The fixed foot of a six-axis robot arm stands in a dry cell on four M12 studs at the corners of a 334 mm square, and takes 1,200 N m about its vertical axis and 1,300 N m of tilting. With heights from the floor and radii from that axis, it carries a reducer's fixed carrier (Ø150, eight M10 on Ø120, face at 56 mm, grease inside) and a Ø40 cable tube on the axis, lets a table of 155 mm radius turn from 151 mm up and a skirt of 187 mm radius from 172 mm up, and stops two polyurethane pads, 129 to 149 mm out and 119 to 149 mm high, at ±159°. At zero the dog that carries the pads points 30° anticlockwise from the rear, seen from above, and their faces stand 38 mm to each side of its middle; a ring under the table, of 124 mm radius, reaches down to 118 mm. Seven cables enter through a connector plate, 144 × 125 mm with M5 screws at 126 × 105 mm, whose inner face stands 262 mm behind the axis with its middle 86.5 mm up; 200 are needed a year. The reducer's grease drains through an M8 hole 42 mm from the axis, 90° anticlockwise from the rear, and a hose to an M8 plug in the same side, 34 mm up. A cable clamp is held from below by two M5 screws, 24 mm apart and 200 mm behind the axis, and an earth lug takes one more M5.

This piece never moves, so weight does no harm, and 200 a year pay for a pattern but not for a die. I sand cast it in iron round one core and mill it from both ends and the rear; only the drain plug's hole is drilled from a side.

A drum on a 24 mm foot carries the load. Its wall is 12 mm at the foot and 9 at the top, from 1.2° of draft. Tilting over a corner pulls the opposite stud with 1,300 / 0.472 = 2.8 kN. The drum ends at 169 mm, 3 mm under the skirt, and its bore of 157 mm radius clears the table by 2 mm.

A deck across the drum holds the reducer. It is 12 mm thick, and 16 under the carrier for the M10 threads, with four ribs below. An O-ring groove of 138 mm bore lies outside the screws, whose threads run through the deck and are set with liquid sealant. A window of 54 × 90 mm lets the cables drop under the deck to the tube.

The pads meet a wedge cast into the wall, which takes 1,200 / 0.139 = 8.6 kN. The connector box is cast on, with a boss in each corner for its screws.

The part in CadQuery (millimetres):

```python
"""Base."""

import math
import cadquery as cq

RANGES = {"J1": (-155, 155), "J2": (-140, 65), "J3": (-75, 110), "J4": (-180, 180), "J5": (-115, 115), "J6": (-360, 360)}
DRAFT_ANGLE = 1.2
DRAFT = math.tan(math.radians(DRAFT_ANGLE))
LEAD = 0.5  # lead-in chamfer of seats, spigots and shaft ends
DRILL_POINT = 140
SPOT = 1.5
PITCH = {3: 0.5, 4: 0.7, 5: 0.8, 6: 1, 8: 1.25, 10: 1.5, 12: 1.75, 36: 1.5}
CORE = {3: 2.5, 4: 3.3, 5: 4.2, 6: 5, 8: 6.8, 10: 8.5, 36: 34.5}
CLEAR = {3: 3.4, 4: 4.5, 5: 5.5, 6: 6.6, 8: 9, 10: 11, 12: 14}
SINK = {3: 6.5, 4: 8, 5: 10, 6: 11, 8: 14, 10: 18, 12: 25}
NOTCH = (3, 4, 26)  # width, depth and run of a zero notch: at 0 a 3 mm blade drops into those on both sides of a joint
O_DEPTH = 1.55
O_WIDTH = 2.7
O_DECK = 138
FOOT = 376
FOOT_T = 24
FOOT_R = 22
ANCHOR_PITCH = 334
DRUM_R, DRUM_TOP, DRUM_BORE_R = 169, 169, 157
BOX_HALF, BOX_TOP, BOX_FACE, BOX_WALL = 74, 149, 262, 8
BOX_MID = (FOOT_T + BOX_TOP) / 2
DECK_UNDER, DECK_TOP, DECK_BOSS_R = 44, 56, 82
DRAIN_Y = 42
DRAIN_Z = 34
FOOT_PINS = ((165, -120), (-165, 120))  # locating holes under the foot
PLATE_T = 8
J1_CARRIER = 150
J1_CARRIER_PCD = 120
TUBE1 = (36, 40)
OVERRUN = 4  # degrees from the end of a range to the buffer
STOP_PAD = (30, 20, 24)
DOG_ANGLE = 30
DOG_HALF = 14
WEDGE_R, WEDGE_Z = (123, 162), (100, 148)  # the wedge in the base, which J1's stop pads meet
BASE_CLAMP_X = 200
J1_MARK_R = DRUM_R - 5


def sin(a):
    return math.sin(math.radians(a))


def cos(a):
    return math.cos(math.radians(a))


def polar(r, a):
    return r * cos(a), r * sin(a)


def level(z):
    return cq.Workplane("XY", origin=(0, 0, z))


def blind_hole(d, core, depth, drilled):
    """What one blind hole takes away, its mouth at the origin."""
    r, c = d / 2, core / 2
    tip = c / math.tan(math.radians(DRILL_POINT / 2))
    return (
        cq.Workplane("XZ")
        .polyline([(0, 0), (r, 0), (r, -depth), (c, -depth), (c, -drilled), (0, -drilled - tip)])
        .close()
        .revolve(360, (0, 0, 0), (0, 1, 0))
        .val()
    )


def base_skin():
    """The casting's outside"""
    rise = BOX_TOP - FOOT_T
    half = BOX_HALF - rise * DRAFT
    drum_height = DRUM_TOP - FOOT_T
    drum = cq.Workplane(obj=cq.Solid.makeCone(DRUM_R, DRUM_R - drum_height * DRAFT, drum_height, pnt=cq.Vector(0, 0, FOOT_T)))
    box = (
        cq.Workplane("YZ", origin=(100, 0, 0))
        .polyline([(-BOX_HALF, FOOT_T), (BOX_HALF, FOOT_T), (half, BOX_TOP), (-half, BOX_TOP)])
        .close()
        .extrude(BOX_FACE - 100)
        .edges("|X and >Z")
        .fillet(4)
    )
    inset = FOOT_T * DRAFT
    foot = (
        cq.Workplane("XY")
        .placeSketch(
            cq.Sketch().rect(FOOT - 2 * inset, FOOT - 2 * inset).vertices().fillet(FOOT_R - inset),
            cq.Sketch().rect(FOOT, FOOT).vertices().fillet(FOOT_R).moved(cq.Location(cq.Vector(0, 0, FOOT_T))),
        )
        .loft(ruled=True)
    )
    inner = FOOT / 2 - 12
    return (
        drum.union(box)
        # where the connector box meets the drum
        .edges(cq.selectors.BoxSelector((140, -80, FOOT_T + 1), (DRUM_R + 1, 80, BOX_TOP + 1)))
        .fillet(6)
        .union(foot)
        # where drum and box stand on the foot
        .edges(cq.selectors.BoxSelector((-inner, -inner, FOOT_T - 0.01), (inner, inner, FOOT_T + 0.01)))
        .fillet(5)
    )


def base_room():
    """Gear room, cable cellar and connector box"""
    inner, high = BOX_HALF - BOX_WALL - 2, (BOX_TOP - FOOT_T) / 2 - BOX_WALL

    well = level(DECK_TOP).circle(DRUM_BORE_R).extrude(DRUM_TOP + 1 - DECK_TOP).faces("<Z").edges().fillet(6)
    well = well.cut(cq.Workplane(obj=cq.Solid.makeCone(DECK_BOSS_R + 3, DECK_BOSS_R, 3, pnt=cq.Vector(0, 0, DECK_TOP))))
    stop, side = RANGES["J1"][1] + OVERRUN, DOG_HALF + STOP_PAD[2]
    flank = [(r * cos(stop) - side * sin(stop), r * sin(stop) + side * cos(stop)) for r in WEDGE_R]
    wedge = (
        level(WEDGE_Z[0])
        .polyline(flank + [(x, -y) for x, y in flank[::-1]])
        .close()
        .extrude(WEDGE_Z[1] - WEDGE_Z[0])
        .edges("|Z")
        .fillet(3)
        .rotate((0, 0, 0), (0, 0, 1), DOG_ANGLE)
    )
    well = well.cut(wedge)  # J1's stop

    cellar = level(-1).circle(DRUM_BORE_R).extrude(DECK_UNDER + 1).faces(">Z").edges().fillet(6)
    cellar = cellar.cut(cq.Workplane(obj=cq.Solid.makeCone(DECK_BOSS_R, DECK_BOSS_R + 4, 4, pnt=cq.Vector(0, 0, DECK_UNDER - 4))))
    rib_start, rib_end = DECK_BOSS_R - 8, DRUM_BORE_R + 9
    ribs = (
        level(14)
        .polarArray((rib_start + rib_end) / 2, 45, 360, 4)
        .rect(rib_end - rib_start, 10)
        .extrude(DECK_UNDER - 14)
        .edges("|Z")
        .fillet(4)
    )
    cellar = cellar.cut(ribs)

    box = (
        cq.Workplane("YZ", origin=(140, 0, BOX_MID))
        .rect(2 * inner, 2 * high)
        .extrude(BOX_FACE + 1 - 140)
        .edges("|X")
        .fillet(6)
    )
    # corner bosses
    box = box.cut(cq.Workplane("YZ", origin=(BOX_FACE - 30, 0, BOX_MID)).rarray(126, 105, 2, 2).circle(9).extrude(31))

    # the harness drops through here
    drop = (
        cq.Workplane("XY", origin=((96 + 150) / 2, 0, DECK_UNDER - 14))
        .rect(150 - 96, 90)
        .extrude(DECK_TOP + 10 - (DECK_UNDER - 14))
        .edges("|Z")
        .fillet(12)
    )
    return well.union(cellar).union(box).union(drop)


base = base_skin().cut(base_room())

# carrier seat, O-ring groove, tube collar and tube seat
carrier_r, groove_r, tube_r = J1_CARRIER / 2, O_DECK / 2, TUBE1[1] / 2
seats = (
    cq.Workplane("XZ")
    .polyline(
        [
            (0, DECK_TOP + 3),
            (carrier_r + LEAD, DECK_TOP + 3),
            (carrier_r, DECK_TOP + 3 - LEAD),
            (carrier_r, DECK_TOP),
            (groove_r + O_WIDTH, DECK_TOP),
            (groove_r + O_WIDTH, DECK_TOP - O_DEPTH),
            (groove_r, DECK_TOP - O_DEPTH),
            (groove_r, DECK_TOP),
            (26, DECK_TOP),
            (26, DECK_TOP - 4),
            (tube_r + LEAD, DECK_TOP - 4),
            (tube_r, DECK_TOP - 4 - LEAD),
            (tube_r, DECK_UNDER - 4),
            (0, DECK_UNDER - 4),
        ]
    )
    .close()
    .revolve(360, (0, 0, 0), (0, 1, 0))
)
base = base.cut(seats)

# anchor holes
base = base.copyWorkplane(level(FOOT_T)).rarray(ANCHOR_PITCH, ANCHOR_PITCH, 2, 2).cboreHole(CLEAR[12], SINK[12], SPOT)

# carrier threads, tooling holes, earth thread and drain
deck = level(DECK_TOP)
base = base.copyWorkplane(deck).polarArray(J1_CARRIER_PCD / 2, 22.5, 360, 8).hole(10)
base = base.copyWorkplane(deck).pushPoints([polar(125, a) for a in (70, 110, 250, 290)]).hole(6.6)
base = base.copyWorkplane(deck).pushPoints([(112, -66)]).cboreHole(5, 14, SPOT)
base = base.copyWorkplane(deck).pushPoints([(0, DRAIN_Y)]).hole(8)

# plate threads
plate_depth = math.ceil(20 - PLATE_T + 1.5 * PITCH[5])
plate_thread = blind_hole(5, CORE[5], plate_depth, plate_depth + 2 * PITCH[5])
base = (
    base.copyWorkplane(cq.Workplane("YZ", origin=(BOX_FACE, 0, BOX_MID)))
    .rarray(126, 105, 2, 2)
    .cutEach(lambda loc: plate_thread.moved(loc), True)
)

# clamp holes
base = base.copyWorkplane(level(FOOT_T + BOX_WALL)).pushPoints([(BASE_CLAMP_X, -12), (BASE_CLAMP_X, 12)]).hole(CLEAR[5])

# drain port
base = (
    base.copyWorkplane(cq.Workplane("ZX", origin=(0, DRUM_R, DRAIN_Z)))
    .pushPoints([(0, 0)])
    .hole(8, DRUM_R - DRUM_BORE_R + 1)
)

# locating holes
locating_hole = blind_hole(10, 9.8, 12, 13)
base = (
    base.copyWorkplane(cq.Workplane(cq.Plane(origin=(0, 0, 0), xDir=(1, 0, 0), normal=(0, 0, -1))))
    .pushPoints(FOOT_PINS)
    .cutEach(lambda loc: locating_hole.moved(loc), True)
)

# zero notch
width, depth, run = NOTCH
base = base.cut(cq.Workplane("XY", origin=(J1_MARK_R + run / 2, 0, DRUM_TOP - depth)).slot2D(run + width, width).extrude(depth))

result = base
```
